- Off-road tyre for a camera car of 33 kg laden, driven at up to 70 km/h on gravel, sand and tarmac.
- The axle stands 90 mm above the ground.
- Datum: the wheel's middle plane. The rim clamps both beads between flat faces 26.2 and 29 mm from it. Bead seats are 113 mm in diameter on the outer side and 126 mm on the inner.
- It goes on from the outer side. The beads rest against shoulders of the rim, 119.4 mm in diameter on the outer side and 132 mm on the inner.
- A foam ring, 167 mm outside and 48 mm wide, fills it and carries the load; there is no air.
- 82 N standing, 380 N in a hard landing.
- Room: the car's body stands 48 mm inboard of the middle plane.
- It must come off without glue or solvent. 800 a year.

With foam inside, the tyre needs grip and wear, not pressure tightness. I mould it in natural rubber, which resists tearing on stones. The tread has undercuts, so four mould segments draw out sideways and the tyre is stripped off its core; 800 a year pays for that tool.

It is 180 mm in diameter and 70 mm wide, with a rounded crown that lets it lean and steer without digging in an edge. Blocks 4.7 mm high repeat in 13 pitches round the tread, with lugs at the shoulders for sand. Under the grooves the wall is only 1.6 mm, so the foam does the springing.

Each bead is a flat 3.5 mm flange. The rim leaves it 2.8 mm, so it is squeezed by a fifth and held without glue. Only the larger bead has to stretch, by about 5%, to pass the 132 mm shoulder; the 113 mm one stays outside its own.

The part in FreeCAD (millimetres):

```python
"""Tyre."""

import math
import FreeCAD as App
import Part
from FreeCAD import Vector

TYRE_D, TYRE_HALF, TREAD_PITCHES, TREAD_DEPTH, TYRE_WALL = 180, 35, 13, 4.7, 1.6
RIM_R = 56.5
INNER_RIM_R = 63
BEAD = 29
BEAD_IN = 25.5
RING_R = 60
INNER_RING_R = 66.5
O = Vector(0, 0, 0)
Z = Vector(0, 0, 1)


def outline(points, x):
    """A polygon across the X axis, its points as (y, z)."""
    corners = [Vector(x, u, v) for u, v in points]
    return Part.Face(Part.makePolygon(corners + corners[:1]))


def about_y(points):
    return [*points, *[(-p[0], *p[1:]) for p in reversed(points) if p[0]]]


def section(*points):
    """Half a round piece as (radius, z); a third number is the radius of the arc that ends there, + counter-clockwise."""
    edges = []
    for a, b in zip(points, [*points[1:], points[0]]):
        start, end = Vector(a[0], 0, a[1]), Vector(b[0], 0, b[1])
        if len(b) > 2:
            chord = end - start
            sagitta = b[2] - math.sqrt(b[2] ** 2 - (chord.Length / 2) ** 2)
            outward = Vector(chord.z, 0, -chord.x).normalize()
            middle = (start + end) * 0.5 + outward * sagitta
            edges.append(Part.Arc(start, middle, end).toShape())
        else:
            edges.append(Part.LineSegment(start, end).toShape())
    return Part.Face(Part.Wire(edges))


def crown(depth, half):
    """The arc across the tread that lies so deep under it, from the inner side to the outer."""
    radius = TYRE_D / 2 - depth
    r = math.sqrt(radius ** 2 - half ** 2)
    return (r, -half), (r, half, radius)


def tyre_room():
    inner, outer = crown(TREAD_DEPTH + TYRE_WALL, 27.1)
    return section((0, -BEAD_IN), (INNER_RING_R, -BEAD_IN), (INNER_RING_R + 3, -31), (76.3, -30.5, 43), (*inner, 4.4), outer,
                   (76.3, 30.5, 4.4), (RING_R + 3, 31, 43), (RING_R, BEAD_IN), (0, BEAD_IN))


def tread_pitch():
    """One pitch of blocks: a diamond in four, a triangle to each side of it, and two pairs of notched shoulder lugs."""
    r, step, far = TYRE_D / 2, 360 / TREAD_PITCHES, 20
    slanted = lambda points: [((p - q) / 2, (p + q) / 2) for p, q in points]
    blocks = [(0, slanted([(5, 5), (5, -1), (far, -1), (far, far), (-1, far), (-1, 5)])),
              (0, slanted([(5, -5), (5, -far), (far, -far), (far, -5)])),
              (step / 2, about_y([(0, 4), (15, 19), (15, 21.5)]))]
    blocks += [(s * step / 4, about_y([(2, 26.5), (3, 24.4), (7.5, 24.4), (7.5, TYRE_HALF + 1), (2.7, TYRE_HALF + 1), (2.7, 31)])) for s in (-1, 1)]
    # the seam of the ring lies opposite the blocks
    ring = section((71, -32.2), (78, -TYRE_HALF), *crown(0, TYRE_HALF), (78, TYRE_HALF), (71, 32.2))
    ring = ring.revolve(O, Z, 360).rotated(O, Z, 180)
    solids = []
    for angle, points in blocks:
        for s in (-1, 1):
            block = outline([(s * u, s * v) for u, v in points], r - 20).extrude(Vector(21, 0, 0))
            solids += block.rotated(O, Z, angle).common(ring).Solids
    return Part.makeCompound(solids)


def tyre_carcass():
    inner, outer = crown(TREAD_DEPTH, 27.5)
    return section((INNER_RIM_R, -BEAD), (INNER_RING_R + 0.3, -BEAD), (INNER_RING_R + 0.8, -32.5), (76.7, -32, 45), (*inner, 6), outer,
                   (76.7, 32, 6), (RING_R + 0.8, 32.5, 45), (RING_R + 0.3, BEAD),
                   (RIM_R, BEAD), (RIM_R, 0), (INNER_RIM_R, 0))


blocks = tread_pitch()
step = 360 / TREAD_PITCHES
# the seam of the carcass runs under the solid part of a lug
carcass = tyre_carcass().revolve(O, Z, 360).rotated(O, Z, step * 3 / 8)
part = carcass.multiFuse([blocks.rotated(O, Z, i * step) for i in range(TREAD_PITCHES)])
part = part.cut(tyre_room().revolve(O, Z, 360))

result = part.removeSplitter()
Part.show(result)
```
